- Job: close the encoder room at the back of a motor that gets hosed down (IP56), and come off for service.
- Datum: the housing's flat rear face, z = 0, with z pointing away from the motor; the shaft's axis is the centre.
- The housing face is a 108.7 mm square with fluted corners, flute walls 34.8 from the axes. Its +x side, which carries the connectors, is milled flat at 54.0 from the axis. The cover must not stand out beyond it.
- Centring bore in the housing: 96, 3 deep.
- Threads M3, 8 deep, at (50, 30.5) and every 90° from there.
- Rubber gasket, 1.5 wide and 2 high, to be squeezed by a quarter. Its middle line has corners at (52.1, −32.6), (52.1, 23.5), (43.0, 32.6), (37.8, 32.6), (32.6, 37.8), repeated every 90°, with R4 corners.
- The encoder, 50 across, stands out to z = 14; its plug reaches radius 32 between z = 4 and 10.5.
- 5,000 a year.

Only the middle has to clear the encoder, so the cover is a 6.5 mm plate with a round cap of 85 mm. The cap's floor lies at z = 18.5, which leaves 4.5 mm over the encoder. Its inside, about 79 mm across at the floor, clears the plug.

It is die cast in A380, with cap walls of 2.5 to 3 mm and draft throughout. The land and a 95.9 mm lip, 2.5 long, are turned together, so the lip centres the plate with 0.1 mm of play.

The gasket lies in a milled groove 2.1 wide and 1.5 deep. The land touches metal to metal, so the squeeze is always 0.5 mm, however hard the screws are tightened. The screws stay outside the groove and need no seals.

Recesses 3 mm deep sink the screw heads. They leave 3.5 mm under each head and 2 mm above the groove. An M3 x 10 screw then engages 6.5 mm.

The housing's milled side sets the plate's outline. With a `COVER_INSET` of 0.8 the plate's sides would lie 54.19 mm from the axis at the land, and the cover would stand out 0.19 mm beyond the housing on the connector side. It is 1.2, so the sides lie at 53.79, 0.21 mm inside that face, and 0.6 mm of wall is left outside the groove.

The model, in CadQuery:

```python
"""Cover."""

import math
import cadquery as cq

WIDTH = 110
FLUTE, LOBE_R, ROOT_R = 35.5, 5.5, 6  # a flute's walls from the middle, and its radii
LOBE = (WIDTH / 2 - LOBE_R, FLUTE - LOBE_R)  # centre of the lobe that a cover screw stands in
COVER_T, COVER_INSET = 6.5, 1.2  # the inset keeps the sides within the housing's milled side, 54 from the axis
COVER_SCREW_AT = (LOBE[0] + 0.5, LOBE[1] + 0.5)
RECESS_R, RECESS_H = 6, 3  # recesses for the heads of the cover screws
CAP_D, CAP_H, CAP_WALL = 85, 14.5, 2.5
GASKET_INSET, GASKET_BYPASS, GASKET_R = 2.9, 3.45, 4  # its middle from the outline and from the screws, which stay outside it
GLAND_W, GLAND_DEPTH = 2.1, 1.5
STOCK = 0.5  # on faces that are machined
DRAFT_OUT = 1.5
DRAFT_IN = 2.5
DRAFT_STEEP = 5
CAST_R, SMALL_R = 1.2, 0.8  # inside corners
LEAD_IN = 0.5
LIP_BORE = 96
LIP_PLAY = 0.1
LIP_H = 2.5
LIP_T = 3
LIP_D = LIP_BORE - LIP_PLAY
COVER_HOLE = 3.2


def turned(point, angle):
    c, s = math.cos(math.radians(angle)), math.sin(math.radians(angle))
    return (point[0] * c - point[1] * s, point[0] * s + point[1] * c, *point[2:])


def around(points, count):
    return [turned(p, 360 * k / count) for k in range(count) for p in points]


COVER_SCREWS = around([COVER_SCREW_AT], 4)


def rounded(corners):
    """Start, crown and end of the arc at each corner (x, y, radius)."""
    spots, rounds = [cq.Vector(c[0], c[1], 0) for c in corners], []
    for k, (spot, (*_, radius)) in enumerate(zip(spots, corners)):
        back, ahead = (spots[k - 1] - spot).normalized(), (spots[(k + 1) % len(spots)] - spot).normalized()
        half = back.getAngle(ahead) / 2
        tangent, crown = radius / math.tan(half), radius / math.sin(half) - radius
        rounds.append((spot + back * tangent, spot + (back + ahead).normalized() * crown, spot + ahead * tangent) if radius else (spot,))
    return rounds


def outline(corners, plane="XY", z=0.0):
    """A closed wire from corners (x, y, radius)."""
    rounds = rounded(corners)
    start = rounds[0][0]
    wire = cq.Workplane(plane, origin=(0, 0, z)).moveTo(start.x, start.y)
    for k, this in enumerate(rounds):
        if k:
            wire = wire.lineTo(this[0].x, this[0].y)
        if len(this) == 3:
            wire = wire.threePointArc(this[1], this[2])
    return wire.close()


def turning(corners):
    """A half section (radius, z, corner radius), revolved about z."""
    return outline(corners, "XZ").revolve(360, (0, 0, 0), (0, 1, 0))


def fluted(inset=0.0):
    """Corners of the body's outline: a square with four flutes, each between two lobes."""
    half, wall, lobe = WIDTH / 2 - inset, FLUTE - inset, max(LOBE_R - inset, 2)
    return around([(half, wall, lobe), (wall, wall, ROOT_R + inset), (wall, half, lobe)], 4)


def drafted(corners, z, height, draft, edge):
    """A drafted prism on z, from corners that run counter-clockwise; edge rounds its far end."""
    prism = outline(corners, z=z).extrude(height, taper=draft)
    return prism.faces(">Z" if height > 0 else "<Z").edges().fillet(edge)


def cone(d, z, height, draft, edge=0.0):
    """A round boss or core pin that tapers away from z."""
    tip = d / 2 - abs(height) * math.tan(math.radians(draft))
    return turning([(0, z, 0), (d / 2, z, 0), (tip, z + height, edge), (0, z + height, 0)])


def is_ring(edge, z):
    """Whether an edge is a full circle that lies at height z."""
    return edge.geomType() == "CIRCLE" and edge.IsClosed() and abs(edge.Center().z - z) < 0.01


def flare(depth, draft=DRAFT_IN):
    return depth * math.tan(math.radians(draft))


def cover_core():
    """The die's core for the inside of lip and cap."""
    floor, wide = COVER_T + CAP_H - CAP_WALL, LIP_D / 2 - LIP_T
    r = CAP_D / 2 - CAP_WALL
    return turning([(0, -LIP_H - STOCK, 0), (wide, -LIP_H - STOCK, 0), (wide - 0.4, COVER_T - 3.5, CAST_R), (r, COVER_T - 3.5, CAST_R),
                    (r - flare(floor - COVER_T + 3.5), floor, 2), (0, floor, 0)])


def cover_casting():
    casting = (
        drafted(fluted(COVER_INSET), -STOCK, COVER_T + STOCK, DRAFT_OUT, 0.5)
        .union(cone(CAP_D + flare(CAP_H, DRAFT_OUT), COVER_T, CAP_H, DRAFT_OUT, SMALL_R))
        .union(cone(LIP_D + 2 * STOCK, -STOCK, -LIP_H, DRAFT_IN))
        .edges()
        .filter(lambda e: is_ring(e, COVER_T) or is_ring(e, -STOCK))
        .fillet(SMALL_R)
        .cut(cover_core())
    )
    x, y = LOBE[0] - RECESS_R, LOBE[1] - RECESS_R
    corners = [(x, y, RECESS_R - 1), (WIDTH, y, 2), (WIDTH, WIDTH / 2, 2), (x, WIDTH / 2, 2)]
    recess = drafted(corners, COVER_T, -RECESS_H, DRAFT_STEEP, 0.5)
    for k in range(4):
        casting = casting.cut(recess.rotate((0, 0, 0), (0, 0, 1), 90 * k))
    return casting


def gasket_corners(inward):
    """A line that runs beside the gasket's middle: along the outline, and inside the four screws."""
    inset, convex, concave = GASKET_INSET + inward, GASKET_R - inward, GASKET_R + inward
    half, side = WIDTH / 2 - inset, FLUTE - inset
    chord, root = sum(COVER_SCREW_AT) - math.sqrt(2) * (GASKET_BYPASS + inward), 2 * (FLUTE + ROOT_R) - math.sqrt(2) * (ROOT_R + inset)
    return around([(half, -side, convex), (half, chord - half, convex), (chord - side, side, convex),
                   (root - side, side, concave), (side, root - side, concave)], 4)


def gasket_band(width, depth):
    outer = outline(gasket_corners(-width / 2)).extrude(depth)
    return outer.cut(outline(gasket_corners(width / 2)).extrude(depth))


r = LIP_D / 2
lip_and_land = [(0, -LIP_H), (r - LEAD_IN, -LIP_H), (r, LEAD_IN - LIP_H), (r, 0), (WIDTH, 0), (WIDTH, -2 * LIP_H), (0, -2 * LIP_H)]
cover = (
    cover_casting()
    .cut(cq.Workplane("XZ").polyline(lip_and_land).close().revolve(360, (0, 0, 0), (0, 1, 0)))
    .cut(gasket_band(GLAND_W, GLAND_DEPTH))
    .cut(cq.Workplane("XY").pushPoints(COVER_SCREWS).circle(COVER_HOLE / 2).extrude(COVER_T))
)

result = cover
```
